Design the adjuster that takes up wear in a micrometer's measuring thread. The thread is cut inside a steel sleeve whose end is slit into three fingers; squeezing them removes the play. Lengths run rearward from the back of a flange on that sleeve.

1. Outside thread on the sleeve: M10 x 0.5, from 1.1 to 5.4 mm.
2. Outside cone on the fingers: 9.3 mm at 9.9 mm, falling to 9.05 mm at the sleeve's end, 12.4 mm.
3. Close the fingers by about 0.06 mm on diameter, then stop solidly.
4. A thimble of 15.1 mm bore turns round it. For adjustment it is backed off and uncovers the first 5 mm behind the flange.
5. A spindle part 14.8 mm across comes up to 14.5 mm.
6. It must keep its setting and turn freely after years in oil.
7. Yearly need: 4,000.

Brass turns well and is unlikely to seize on a fine steel thread that is moved once in years. The nut is turned, threaded and slotted.

Its inside cone matches the fingers' 1:10 taper: 9.3 mm narrowing to 9.05 mm over the last 2.5 mm. With the cones just touching, the nut's front stands 0.6 mm behind the flange. Screwing it up that distance closes the fingers by 0.06 mm; then it meets the flange and can't strain them further.

The M10 x 0.5 thread is 7 mm deep. At the end of the adjustment the sleeve's thread reaches 5.4 mm into it, so it never runs on to the end of the tapping.

The outside is 13.5 mm, 0.8 mm clear of the thimble all round, and the nut ends flush with the sleeve. Two notches, 1.6 mm wide and 2 mm long, lie at the front, where the spanner can reach.

CAD program (CadQuery, mm):

```python
"""Wear nut. z = 0 is its front, 0.6 behind the flange with the cones just touching, and z runs rearward.

BARREL_L and WEAR_NUT_AT are measured from a shoulder on the sleeve, 30.6 ahead of the flange's back.
"""

import cadquery as cq

PITCH = 0.5
LEAD = 0.3
BARREL_L = 43
WEAR_D = 10
WEAR_NUT_D = 13.5
WEAR_NUT_AT = 31.2
WEAR_TAP = 7
CONE_D, CONE_END_D, CONE_L = 9.3, 9.05, 2.5
KEY_W, KEY_DEEP, KEY_L = 1.6, 1, 2  # spanner notches, which the thimble uncovers when it is backed off

length, core = BARREL_L - WEAR_NUT_AT, (WEAR_D - PITCH) / 2
nut = (
    cq.Workplane("XZ")
    .polyline([(WEAR_D / 2, 0), (WEAR_NUT_D / 2, 0), (WEAR_NUT_D / 2, length), (CONE_END_D / 2, length),
               (CONE_D / 2, length - CONE_L), (core, length - CONE_L - 0.2), (core, WEAR_TAP), (WEAR_D / 2, WEAR_TAP)])
    .close()
    .revolve(360, (0, 0, 0), (0, 1, 0))
    .edges("%CIRCLE")
    .edges(cq.selectors.RadiusNthSelector(-1))
    .chamfer(LEAD)
)
notches = (
    cq.Workplane("XY")
    .pushPoints([(WEAR_NUT_D / 2, 0), (-WEAR_NUT_D / 2, 0)])
    .slot2D(2 * KEY_DEEP, KEY_W)
    .extrude(KEY_L)
)

result = nut.cut(notches)
```
